On the lid of a 230 V socket turns a locking ring, and it needs a cover that keeps it there. The cover also shows the blue voltage colour and carries a rating label of 28 × 20 mm.

From the lid's axis: the lid has a hub, 44 mm inside and 48 outside, of PA6 with glass fibre. Its draft opens the inside to 44.1 mm at the top. The hub is open at the top and 5.7 mm deep inside. The ring's bore is 48.6 mm; its web lies just below the hub's top edge and must stay free to turn. Above the web the ring has a recess 56.4 mm across, whose edge stands 0.8 mm above the hub's top.

A user may pull on the ring with 50 N while the lid is open. The joint is permanent, and must not pierce the lid, which keeps water out. Outdoor use, 50,000 a year.

Blue PA6 V0 suits this cover because it welds to the hub's polyamide, and only this small piece needs blue resin. It is injection moulded in a two-plate tool.

The disc is 55.6 mm across. It overlaps the ring's web by 3.5 mm all round and clears the recess by 0.4 mm. It sits on the hub's top edge, so the hub and not the weld sets the ring's play.

A hollow spigot 3.5 mm long enters the hub. Its lower part, 43.9 mm across, centres the cap. A step at its root, 1.5 mm long and 45 mm across, is 0.5 mm larger in radius than the hub at its floor and about 0.45 mm larger than the drafted hub near its top, and melts into it under ultrasound. The weld area is about 2π × 22 × 1.5 = 207 mm², so 50 N gives only 0.24 MPa. But that takes a weld all round, for which a shear joint of this diameter wants a bite of 0.4 to 0.5 mm a side. A step 44.4 mm across would bite only about 0.15 mm, and the scatter of two mouldings can use that up.

The top is flat over 35 mm, just enough for the label's corners, and then curves down to the edge.

The model, in FreeCAD:

```python
"""Cap. Its spigot centres in the lid's hub, and the step at the spigot's root melts into the hub until the cap sits on it.

Z is the lid's axis and points out of the hub, whose top edge lies at z = 9.7."""

import math
import FreeCAD as App
import Part
from FreeCAD import Vector

THIN_WALL = 1.6
PLAY = 0.2
EDGE = 0.3
LID_T = 2
HUB_R = 24
WELD_R, WELD_L, WELD_BITE, SPIGOT_L = HUB_R - LID_T, 1.5, 0.5, 3.5  # ultrasonic shear joint of cap and hub
CAP_R, CAP_FLAT_R, CAP_Z, CAP_EDGE_Z, CAP_TOP, CAP_WALL = 27.8, 17.5, 9.7, 11.7, 12.8, 2.8

under_z, step_z, tip_z = CAP_TOP - CAP_WALL, CAP_Z - WELD_L, CAP_Z - SPIGOT_L
bite_r, pilot_r, in_r = WELD_R + WELD_BITE, WELD_R - PLAY / 4, WELD_R - THIN_WALL


def arc(centre, radius, start, end):
    """Arc in the XZ plane, its angles in radians from +z towards +x."""
    points = [centre + Vector(math.sin(a), 0, math.cos(a)) * radius for a in (start, (start + end) / 2, end)]
    return Part.Arc(*points).toShape()


# the crown leaves the flat top tangentially and aims at the rim's edge, which is rounded
drop = CAP_TOP - CAP_EDGE_Z
crown_r = ((CAP_R - CAP_FLAT_R) ** 2 + drop ** 2) / (2 * drop)
crown_centre = Vector(CAP_FLAT_R, 0, CAP_TOP - crown_r)
round_r = 2 * EDGE
crown_angle = math.asin((CAP_R - round_r - CAP_FLAT_R) / (crown_r - round_r))
round_centre = crown_centre + Vector(math.sin(crown_angle), 0, math.cos(crown_angle)) * (crown_r - round_r)

crown = arc(crown_centre, crown_r, 0, crown_angle)
rounding = arc(round_centre, round_r, crown_angle, math.pi / 2)
outline = Part.makePolygon([Vector(x, 0, z) for x, z in [
    (CAP_R, round_centre.z), (CAP_R, CAP_Z), (bite_r, CAP_Z), (bite_r, step_z), (pilot_r, step_z - EDGE), (pilot_r, tip_z + EDGE),
    (pilot_r - EDGE, tip_z), (in_r + PLAY, tip_z), (in_r, under_z), (0, under_z), (0, CAP_TOP), (CAP_FLAT_R, CAP_TOP)]])
section = Part.Face(Part.Wire([crown, rounding] + outline.Edges))
cap = section.revolve(Vector(0, 0, 0), Vector(0, 0, 1), 360)

result = cap
Part.show(result)
```
